The lid of a car audio unit has a small hole through which the user should see that the unit is awake. The light source sits well below, so a part fixed under the lid must bring the light up to the outer surface.

Zero is the lid's underside, on the hole's axis.
- Lid: 1 mm steel with a 3.4 mm hole.
- Light source: a 3 mm LED on the same axis, its tip 9.2 mm below zero. Leave at least 1 mm of air, because the lid can be pressed down.
- A folded steel edge lies 8.5 mm in front of the axis, just under the lid.
- Nothing may stand above the lid's outer face.
- The part goes in from below and stays with the lid when it is lifted.

20,000 a year, for a dry cabin.

Clear acrylic moulded in a polished tool carries the light in one piece.

A 3 mm peg enters the hole with 0.2 mm of play all round. It is 1 mm long, the lid's thickness, so it ends flush with the outside. Below the lid a 4 mm rod, wider than the LED, runs down 8 mm and stops 1.2 mm above the LED's tip.

Peg and rod alone would leave nothing to hold by. A flange 14 x 8 x 1.5 mm lies against the lid's underside and gives room for glue away from the light's path. Its 8 mm width points toward the folded edge and ends 4 mm from the axis, so it stays well clear.

All side faces have 1 degree of draft away from the flange's upper face, where the mould parts. There is no undercut. The gate sits at the flange's end, so its mark is out of the light.

The part in OpenSCAD (millimetres):

```openscad
// Light guide. Its flange lies under the lid, at z = 0.

$fn = 96;

T = 1;
GUIDE_FLANGE = [14, 8, 1.5];
GUIDE_D = 4;
GUIDE_L = 8;
GUIDE_PEG = 3;
DRAFT = 1;
CORNER_R = 1;

// Round post on z = 0 that narrows upwards by the draft angle
module drafted_post(d, h) {
    cylinder(h = h, d1 = d, d2 = d - 2 * h * tan(DRAFT));
}

module flange() {
    l = GUIDE_FLANGE[0];
    w = GUIDE_FLANGE[1];
    t = GUIDE_FLANGE[2];
    hull()
        for (x = [-1, 1], y = [-1, 1])
            translate([x * (l / 2 - CORNER_R), y * (w / 2 - CORNER_R), 0])
                drafted_post(2 * CORNER_R, t);
}

module guide() {
    union() {
        mirror([0, 0, 1]) {
            flange();
            drafted_post(GUIDE_D, GUIDE_L);
        }
        drafted_post(GUIDE_PEG, T);
    }
}

guide();
```
